Background: a truck's drive wheel is pressed down by two coil springs, each standing round a fixed pillar. This part closes the top of one spring.

Requirements
- Spring: 84 mm outside, 10 mm wire, 2.9 kN as fitted and 3.0 kN at full bump.
- It is clamped onto the pillar's end, a ring of 20 to 40 mm diameter, by a nut on the M16 stud that runs through the pillar. Washer 30 x 3 mm, nut 14.8 mm high.
- During fitting the spring is at its free length, and the stud's end stands 37 mm above it. The nut must catch fully there and draw the part down.
- At full bump a sliding tube, 44 to 54 mm in diameter, strikes its underside.
- Dry indoor air; 300 a year.

A flat disc does all of this, so it is laser cut from 12 mm S355 and zinc plated, with no machining. Its 84 mm diameter covers the whole spring end, and the 17.5 mm hole clears the stud.

The spring pushes the disc up, away from the pillar, so only the washer holds it, during fitting and after. The worst bending comes at full bump. The spring's 3.0 kN acts at a radius of 37 mm and the washer ends at 15 mm: 3000 × 22 / (2π × 15) / (12² / 6) = 29 MPa. The sliding tube pushes up too, at most 12 mm outside the washer's edge. Each kN of its blow adds about 1000 × 12 / (2π × 15) / (12² / 6) = 5.3 MPa, so it would take more than 50 kN to reach the 355 MPa yield of S355.

Thickness also uses up stud. 12 + 3 + 14.8 = 29.8 mm of the 37 mm available lets the nut engage fully before the spring is compressed. A 20 mm cap would not.

CAD program (CadQuery, mm):

```python
"""Spring cap. Its nut draws it down the stud from the spring's free length onto the pillar. The guide tube meets it at full bump."""

import cadquery as cq

DRIVE_SPRING = dict(wire=10, outer=84, active_coils=11, free_length=375, fitted_length=250)  # 22.9 N/mm, 2.86 kN as fitted
SPRING_CAP_T = 12
CLEAR = {3: 3.4, 4: 4.5, 5: 5.5, 6: 6.6, 8: 9, 10: 11, 12: 13.5, 16: 17.5}

result = (
    cq.Workplane("XY")
    .circle(DRIVE_SPRING["outer"] / 2)
    .circle(CLEAR[16] / 2)
    .extrude(SPRING_CAP_T)
)
```
